Used oil leaves a fryer's tank through this passage to a ball valve with a 1-1/4 NPT socket. Measured forward from the outer face of the tank's front wall, the socket's mouth is at 131.5 mm and takes 18 mm of thread, with a 32 mm bore behind it; the wall has a 36 mm hole on the same axis. On the way it passes midway between two burner throats, each 33.4 mm across, 84 mm apart and 112.5 mm ahead of the wall. The valve and a screw-in spout hang from it with about 4 Nm at the wall, the oil may still be hot and holds crumbs, and 2,000 are needed a year.

A length of stainless 304 pipe does this, welded to the tank wall at one end and threaded at the other. Its length follows from the valve: 131.5 + 18 = 149.5 mm.

I choose 42.4 mm pipe with a 3.2 mm wall. The bore is then 36 mm, the same as the hole in the wall, so crumbs meet no step at the wall. At the other end the valve's 32 mm bore leaves a ledge of 2 mm. Between the burner throats it has 4.1 mm on each side.

The thread sets the wall. At its small end the 1-1/4 NPT root is 37.8 mm across, which leaves 0.9 mm of metal over the bore. A 2 mm wall would be cut through. Bending hardly matters: 4 Nm on the full pipe's 3,600 mm³ is about 1 MPa.

The pipe is cut and turned on a lathe, with a chamfer, a taper of 1 in 16 and a run-out behind it, 26 mm in all. Turning the taper before the thread lets it seal with compound.

The model, in OpenSCAD:

```openscad
// Drain stub. z = 0 is its threaded end, inside the valve; the tank wall's outer face is at z = 149.5.

$fn = 96;

TT = 1.5;
NPT_1_1_4 = [42.16, 2.209];
NPT_TAPER = 16;
NPT_DEPTH = 0.8;
WELL_Y0 = 244;
DRAIN_Y = 68;
DRAIN_L = 86;
DRAIN_DEEP = 18;
STUB_D = 42.4;
STUB_WALL = 3.2;
STUB_THREAD = 26;
STUB_Y = DRAIN_Y + DRAIN_L / 2 - DRAIN_DEEP;
STUB_L = WELL_Y0 - TT - STUB_Y;

// A solid of revolution about z, from [radius, z] points.
module turned(points) {
    rotate_extrude() polygon(points);
}

// The chamfer that starts a thread.
function lead(thread) = round(0.75 * thread[1] * 10) / 10;

// The diameter over the crests at the small end of an NPT thread.
function pipe_tip(thread) =
    thread[0] - (0.05 * thread[0] / 25.4 + 1.1 - NPT_DEPTH) * thread[1];

// The crests of an NPT thread as [radius, z] points: the chamfer, then the taper up to the pipe's size.
function pipe_end(thread) =
    let (tip = pipe_tip(thread), start = lead(thread))
    [
        [tip / 2 - start, 0],
        [(tip + start / NPT_TAPER) / 2, start],
        [thread[0] / 2, NPT_TAPER * (thread[0] - tip)]
    ];

length = STUB_L;

bore = STUB_D / 2 - STUB_WALL;

module pipe() {
    turned([
        [bore, 0],
        each pipe_end(NPT_1_1_4),
        [NPT_1_1_4[0] / 2, STUB_THREAD],
        [STUB_D / 2, STUB_THREAD],
        [STUB_D / 2, length],
        [bore, length]
    ]);
}

pipe();
```
